A solenoid's steel plunger, 40 in diameter, slides 20.4 upward inside this sleeve, in 300 drives a year, while a slanting link pushes it sideways with up to about 180 N at a pin well below the coil. From the lower face of the solenoid's steel yoke, the sleeve passes a 44 hole in an arm 10 thick and a coil former of 44.2 bore above it, and must centre a fixed core of 40.2 whose lower rim is at +69. Below the yoke a return spring, 46 inside and 56 outside, pushes up with at least 440 N, and the plunger's collar rises to -54; the sleeve must not carry magnetic flux.

Brass is non-magnetic, so the flux has to go through plunger and core, and steel slides well on it. The sleeve is turned from hollow bar.

Its bore is 40.3, which gives the plunger 0.3 of room and the core 0.1. The outside is 43.94 for the 44 hole, so the wall is 1.8 and the magnetic gap at the yoke stays small.

The side force acts at the bottom, so the sleeve reaches 46 below the yoke, inside the return spring, and ends 8 above the collar's highest place. At the top it runs to +79 and laps the core by 10, which keeps core and plunger in line.

A flange 60 wide and 3 thick lies under the yoke. The return spring pushes on it and so holds the sleeve in place without any screw.

CAD program (build123d, mm):

```python
"""Guide sleeve. The return spring keeps its flange against the yoke; its nose, inside the spring, guides the plunger near the wrist pin."""

from build123d import *

PLUNGER_COLLAR = 60
LINER_D, LINER_BORE, LINER_FLANGE, LINER_TOP, LINER_NOSE = 44, 40.3, 3, 79, 46


def outline(*points):
    """A polygon; a third number at a corner is its radius."""
    with BuildSketch() as shape:
        Polygon(*[p[:2] for p in points], align=None)
        for x, y, *radius in points:
            if radius:
                fillet(shape.vertices().sort_by_distance((x, y))[0], radius[0])
    return shape.sketch


def turned(*profile):
    """A round piece from its half section, as (radius, z)."""
    with BuildPart() as piece:
        with BuildSketch(Plane.XZ):
            add(outline(*profile))
        revolve(axis=Axis.Z)
    return piece.part


r, bore, top, nose = LINER_D / 2 - 0.03, LINER_BORE / 2, LINER_TOP, -LINER_NOSE

result = turned((bore, nose), (r - 0.5, nose), (r, nose + 0.5), (r, -LINER_FLANGE), (PLUNGER_COLLAR / 2, -LINER_FLANGE), (PLUNGER_COLLAR / 2, 0), (r, 0),
              (r, top - 0.5), (r - 0.5, top), (bore, top))
```
